Please design the small gear that turns a guitar's string post. A steel worm drives it: single start, left-hand, 6 mm pitch diameter, 1.58 mm lead, 20 degree pressure angle. The two axes cross at right angles, 7.55 mm apart.

The post ends in a square, 3.95 mm across flats with 1 mm corner radii and 3.8 mm long, below a round shoulder 5.92 mm across. An M2 screw with a 6 mm head goes into the post's end and must clamp the gear firmly against that shoulder.

The thickest string puts 0.34 N m on the post and keeps it there for months. Movement is slow and by hand, with a little grease. Backlash should be small. Each guitar has six of these, so 18,000 a year.

The centre distance less the worm's 3 mm leaves a pitch radius near 4.5 mm, and the worm's lead fits 18 teeth round that. This is also enough teeth to avoid undercutting. They slant at the worm's 4.8 degree lead angle and are thinned by 0.05 mm for backlash.

The string's torque puts 344 / 4.52 = 76 N on the teeth. On one tooth 4 mm wide, that is about 76 / (4 x 0.5 x 0.31) = 123 MPa. Phosphor bronze carries it and slides well on steel.

At 4 mm thick, the wheel stands 0.2 mm beyond the post's square, so the screw clamps the wheel and not the post. The square hole is 4 mm with 1 mm corners, which leaves 1.5 mm of rim below the teeth at its corners. A turned blank is broached, then hobbed.

The part in CadQuery (millimetres):

```python
"""Worm wheel."""

import math
import cadquery as cq

MODULE, TEETH, WORM_PITCH_D, BACKLASH, PRESSURE = 0.5, 18, 6, 0.05, 20
HELIX = -math.degrees(math.asin(MODULE / WORM_PITCH_D))  # left hand: a key turned anticlockwise raises the pitch
LEAD = math.pi * MODULE / math.cos(math.radians(HELIX))
WHEEL_T = 4
SQUARE = 4
SQUARE_R = 1
WHEEL_D = TEETH * LEAD / math.pi + 2 * MODULE

pitch_r = WHEEL_D / 2 - MODULE
base_r, root_r = pitch_r * math.cos(math.radians(PRESSURE)), pitch_r - 1.25 * MODULE
twist = math.degrees(WHEEL_T * math.tan(math.radians(HELIX)) / pitch_r)


def involute(r):
    angle = math.acos(min(base_r / r, 1))
    return math.tan(angle) - angle


def polar(r, angle):
    return r * math.cos(angle), r * math.sin(angle)


def flank(r, side, middle):
    half = (LEAD / 2 - BACKLASH) / (2 * pitch_r) + involute(pitch_r) - involute(r)
    return polar(r, middle + side * half)


step = 2 * math.pi / TEETH
start = -math.radians(twist) / 2

section = cq.Workplane("XY", origin=(0, 0, -WHEEL_T / 2)).moveTo(*flank(root_r, -1, start))
for i in range(TEETH):
    tooth = start + i * step
    section = (
        section.lineTo(*flank(base_r, -1, tooth))
        .threePointArc(flank(pitch_r + 0.1, -1, tooth), flank(WHEEL_D / 2, -1, tooth))
        .threePointArc(polar(WHEEL_D / 2, tooth), flank(WHEEL_D / 2, 1, tooth))
        .threePointArc(flank(pitch_r + 0.1, 1, tooth), flank(base_r, 1, tooth))
        .lineTo(*flank(root_r, 1, tooth))
        .threePointArc(polar(root_r, tooth + step / 2), flank(root_r, -1, tooth + step))
    )

wheel = section.close().twistExtrude(WHEEL_T, twist)
square = cq.Workplane("XY").box(SQUARE, SQUARE, 2 * WHEEL_T).edges("|Z").fillet(SQUARE_R)

result = wheel.cut(square)
```
